- One half of a split caster wheel; the halves clamp a rubber tyre.
- Datum: the wheel's middle plane, z = 0; this half lies toward +z.
- Tyre: bore Ø64, held sideways at z = 17.5.
- Bearing 10 x 22 x 6 at z 10 to 16, pushed in from outside onto a Ø13.5 spacer that ends at z = 10. The spacer, not this half, must stop it.
- Other half: a ring Ø59 to Ø61 stands 1.5 mm over the middle plane to centre the pair. Three posts with pilot holes for 3.5 x 13 tapping screws stand on a radius of 21.5, at 30, 150 and 270 degrees.
- 500 N on the wheel from a kerb; wet grit.
- Straight-opening moulds only.
- 3,000 a year.

- **Material:** glass-filled nylon, moulded. It is stiff enough to hold a pressed bearing: half of 500 N on 22 x 6 mm is about 2 MPa.
- **Bearing seat:** Ø21.9, a 0.1 mm press, widened over the last 3 mm as a lead. Its land lies at z = 9.5, half a millimetre behind the bearing, so the spacer takes the axle nut's clamp and the balls aren't loaded.
- **Joint:** the rim has a recess 1.7 mm deep, which takes the other half's 1.5 mm ring with 0.2 mm to spare, so the halves meet on the middle plane.
- **Tyre:** a lip Ø67.8 from z = 17.5 to 20 keeps it from walking off.
- **Screws:** three Ø7.2 wells sink the heads to 3 mm from the middle plane, so 10 mm of thread reach the other half.

Everything opens along the axle, so the mould has no slides.

CAD program (CadQuery, mm):

```python
"""Inner half hub."""

import math
import cadquery as cq

TAPPING_CLEAR = 3.9


def ring(radius, count, start=0):
    return [(radius * math.cos(a), radius * math.sin(a)) for a in (math.radians(start + 360 * k / count) for k in range(count))]


def tan(degrees):
    return math.tan(math.radians(degrees))


CASTER_RIM, CASTER_FACE, CASTER_SPAN, CASTER_BOSS_R = 32, 20, 10, 21.5


def turned(*profile):
    """A solid of revolution about z from (radius, z) corners."""
    return cq.Workplane("XZ").polyline(profile).close().revolve(360, (0, 0, 0), (0, 1, 0))


def boss(d, z0, z1, draft):
    """A drafted round boss, d across at z1, that widens toward z0."""
    return turned((0, z0), (d / 2 + abs(z1 - z0) * tan(draft), z0), (d / 2, z1), (0, z1))


def pattern(solid, points):
    """Copies of a feature at each of the points."""
    return cq.Workplane("XY").pushPoints(points).eachpoint(lambda loc: solid.val().moved(loc))


PLASTIC_PRESS = 0.1
CASTER_SEAT = 22
CASTER_LAND = 19
BEARING_FLOAT = 0.5  # the second bearing of a pair stops on the spacer, this far short of its land, so that the nut can't load the balls
CASTER_BOSSES, CASTER_BACK, CASTER_LIP = ring(CASTER_BOSS_R, 3, 30), CASTER_FACE - 2.5, CASTER_RIM + 2.5
HUB_LIP = CASTER_LIP - 0.6  # the tyre stays clear of the gate
INNER_LAND_Z = CASTER_SPAN - BEARING_FLOAT


def half_hub(lap, land_z):
    """Half a caster wheel, from its middle plane z = 0 to its face. The halves centre each other by a step in their rims, lap high."""
    seat, land, step = (CASTER_SEAT - PLASTIC_PRESS) / 2, CASTER_LAND / 2, CASTER_RIM - 1.4 + 0.05 * lap
    return turned((land + 0.15, 0), (land + 2.3, 0), (land + 2.5, CASTER_SPAN - 4), (seat + 2.6, CASTER_SPAN - 2), (seat + 2.8, CASTER_BACK), (CASTER_RIM - 2.8, CASTER_BACK), (CASTER_RIM - 2.5, lap),
                  (step - 0.03, lap), (step, 0), (CASTER_RIM - 0.3, 0), (CASTER_RIM, CASTER_BACK), (HUB_LIP, CASTER_BACK), (HUB_LIP, CASTER_FACE), (seat + 0.6, CASTER_FACE), (seat, CASTER_FACE - 3), (seat, land_z), (land, land_z))


def half_hub_well():
    return boss(7.2, CASTER_FACE, 3, 1)


result = (
    half_hub(1.7, INNER_LAND_Z)
    .union(pattern(boss(11, CASTER_BACK, 0, 1), CASTER_BOSSES))
    .cut(pattern(half_hub_well(), CASTER_BOSSES))
    .cut(cq.Workplane("XY").pushPoints(CASTER_BOSSES).circle(TAPPING_CLEAR / 2).extrude(3))
)
```
